Where the current in a two-layer drone battery turns from the lower layer to the upper, one conductor has to join four cell ends. From the middle of the four, the cell axes are 10.9 mm to each side and 11.75 mm up and down. It carries 12 A in hover and 80 A at full throttle, and is welded to the cells. The upper two ends are minus and the lower two plus. Round each plus contact the rim of the can, which is minus, lies 0.3 mm lower, under a fish-paper ring 0.3 mm thick, 11 mm inside and 19.8 mm outside. Between the cell ends and the ribs of the case there is 0.75 mm, of which 0.3 mm is insulating paper; the next conductor begins 25 mm to one side. We build 100 batteries a year, one of these in each.

All 80 A crosses from the lower pair to the upper, so I make one plate over all four cells and not two separate strips. It also ties each pair in parallel. The plate covers the rims of the lower cells too, so their paper rings must be in place before it is welded: without them it can short those cells.

The plate is 36.8 x 38.5 mm, which reaches 7.5 mm past every cell axis and leaves room for the welds. Across its width the section is 36.8 x 0.3 = 11 mm², so full throttle gives 7.2 A/mm². Over the 23.5 mm between layers that is about 0.04 mΩ, or 0.23 W.

Copper has about a quarter of nickel's resistance, which matters because the gap allows only 0.45 mm of metal. At 0.3 mm the plate leaves 0.15 mm free and is still thin enough for laser spot welds. Its edge stands more than 6 mm from the next conductor.

It is laser-cut from strip, since 100 a year doesn't pay for a die. The corners have a 3 mm radius and the edges are brushed, so they don't cut the paper.

CAD program (build123d, mm):

```python
"""End link."""

from build123d import *

CELL_PITCH = 21.8
LAYER_PITCH = 23.5
LINK_T = 0.3
LINK_W = 15
ADD = Mode.ADD


def outline(points):
    """A face through (x, y) or (x, y, corner radius)."""
    if sum(a[0] * b[1] - a[1] * b[0] for a, b in zip(points, points[1:] + points[:1])) < 0:
        points = points[::-1]
    with BuildSketch() as sketch:
        Polygon(*[p[:2] for p in points], align=None)
        for x, y, radius in (p for p in points if len(p) == 3):
            fillet(sketch.vertices().sort_by_distance((x, y, 0))[0], radius)
    return sketch.sketch


def prism(sketch, start, end, mode=ADD, plane=Plane.XY):
    """Extrudes a sketch, or an outline's points, between two offsets of a plane."""
    sketch = outline(sketch) if isinstance(sketch, list) else sketch
    extrude(plane.offset(start) * sketch, amount=end - start, dir=plane.z_dir, mode=mode)


def link_outline(columns, rows, tab=0):
    """A strip over the ends of columns x rows cells, round the middle of them; a tab runs on toward +x."""
    x, y = ((columns - 1) * CELL_PITCH + LINK_W) / 2, ((rows - 1) * LAYER_PITCH + LINK_W) / 2
    return [(-x, -y, 3), (x + tab, -y, 3), (x + tab, y, 3), (-x, y, 3)]


def cell_link(*shape):
    with BuildPart() as link:
        prism(link_outline(*shape), 0, LINK_T)
    return link.part


END_LINK = (2, 2)

result = cell_link(*END_LINK)
```
